Inside an X-ray head, a safety switch has to sense that the connector plate on the roof is in place. Design the bracket that holds the switch.

Heights count down from the plate's underside, distances inward from the side face of a 20 mm square steel rail. The rail's centre is 45 mm down, and the bracket is welded to it. The switch is 36 mm high, 26 mm wide and 12 mm thick. Its centre belongs 103 mm in and 20 mm down, which leaves its sensing gap of 2 mm. Two M4 screws go through it at mid-height, 16 mm apart across. Between 29 and 73 mm in, a large socket hangs 18 mm below the plate. The switch weighs 25 g. Four brackets a year.

The switch weighs next to nothing, but its 2 mm gap must not change, and a big socket hangs in the direct path from the rail.

So the arm stays low. A strip 20 mm high, as high as the rail that it is welded to, runs inward 35 mm below the connector plate and passes 17 mm under the socket. Only at the switch does it rise, to a pad 32 mm wide that ends 12 mm below the plate. The switch stands 10 mm above the pad's top, so the steel stays back from its sensing face.

It is one flat L-shaped piece of S235, laser cut, with no bend that could shift the gap. At 8 mm thick it gives the two M4 threads two diameters of grip, so the switch is screwed on from one side, without nuts inside a crowded head.

The model, in build123d:

```python
"""Plate switch arm. Welded to the right front rail; it holds a cover switch under the connector plate.

Here y counts upward, with the plate's underside at y = 326. The rail's side face is at x = 243, and inward is toward -x. The switch lies on z = 8.
"""

import math
from typing import NamedTuple
from build123d import *

HEAD_W = 540
FRONT_TOP = 326
COVER_T = 2
FRAME_W = 30
RAIL = 20
COVER_SWITCH, COVER_SWITCH_GAP, COVER_SWITCH_SCREWS = (36, 26, 12), 2, 16
PLATE_SWITCH_AT = (140, -150)
PLATE_ARM_T = 8
INNER_W = HEAD_W - 2 * COVER_T
Z = Vector(0, 0, 1)
ON_BASE = (Align.CENTER, Align.CENTER, Align.MIN)
PITCH = {3: 0.5, 4: 0.7, 5: 0.8, 6: 1, 8: 1.25, 10: 1.5, 12: 1.75, 14: 2, 16: 2}


class Bore(NamedTuple):
    """A drilled hole: its mouth, the way in, size and depth. With a pitch it is tapped so deep."""

    at: Vector
    way: Vector
    d: float
    deep: float
    pitch: float = 0
    blind: bool = False

    @property
    def core(self):
        return round((self.d - self.pitch) * 10 + 0.01) / 10

    @property
    def drill_depth(self):
        return self.deep + math.ceil(3 * self.pitch) * self.blind


def tapped(spots, way, size, deep, blind=False, pitch=None):
    return [Bore(Vector(spot), way, size, deep, pitch or PITCH[size], blind) for spot in spots]


PLATE_SWITCH_Z = FRONT_TOP - COVER_SWITCH_GAP - COVER_SWITCH[0] / 2
PLATE_ARM_HOLES = tapped([(PLATE_SWITCH_AT[0] + i * COVER_SWITCH_SCREWS / 2, PLATE_SWITCH_Z, PLATE_ARM_T) for i in (-1, 1)], -Z, 4, PLATE_ARM_T)


def cut_holes(holes):
    for hole in holes:
        with Locations(Plane(hole.at, z_dir=hole.way)):
            Cylinder(hole.d / 2, hole.deep, align=ON_BASE, mode=Mode.SUBTRACT)
            if hole.blind:
                Cylinder(hole.core / 2, hole.drill_depth, align=ON_BASE, mode=Mode.SUBTRACT)
                with Locations((0, 0, hole.drill_depth)):
                    Cone(hole.core / 2, 0, 0.3 * hole.core, align=ON_BASE, mode=Mode.SUBTRACT)


def block(x, y, z, mode=Mode.ADD):
    """A box between two values on each axis."""
    with Locations((sum(x) / 2, sum(y) / 2, sum(z) / 2)):
        Box(abs(x[1] - x[0]), abs(y[1] - y[0]), abs(z[1] - z[0]), mode=mode)


RAIL_X, RAIL_DOWN = (INNER_W - FRAME_W) / 2, 1.5 * FRAME_W

x, z = PLATE_SWITCH_AT[0], FRONT_TOP - RAIL_DOWN
with BuildPart() as arm:
    block((x, RAIL_X - RAIL / 2), (z - RAIL / 2, z + RAIL / 2), (0, PLATE_ARM_T))
    block((x - COVER_SWITCH_SCREWS, x + COVER_SWITCH_SCREWS), (z - RAIL / 2, PLATE_SWITCH_Z + 8), (0, PLATE_ARM_T))
    cut_holes(PLATE_ARM_HOLES)

result = arm.part
```
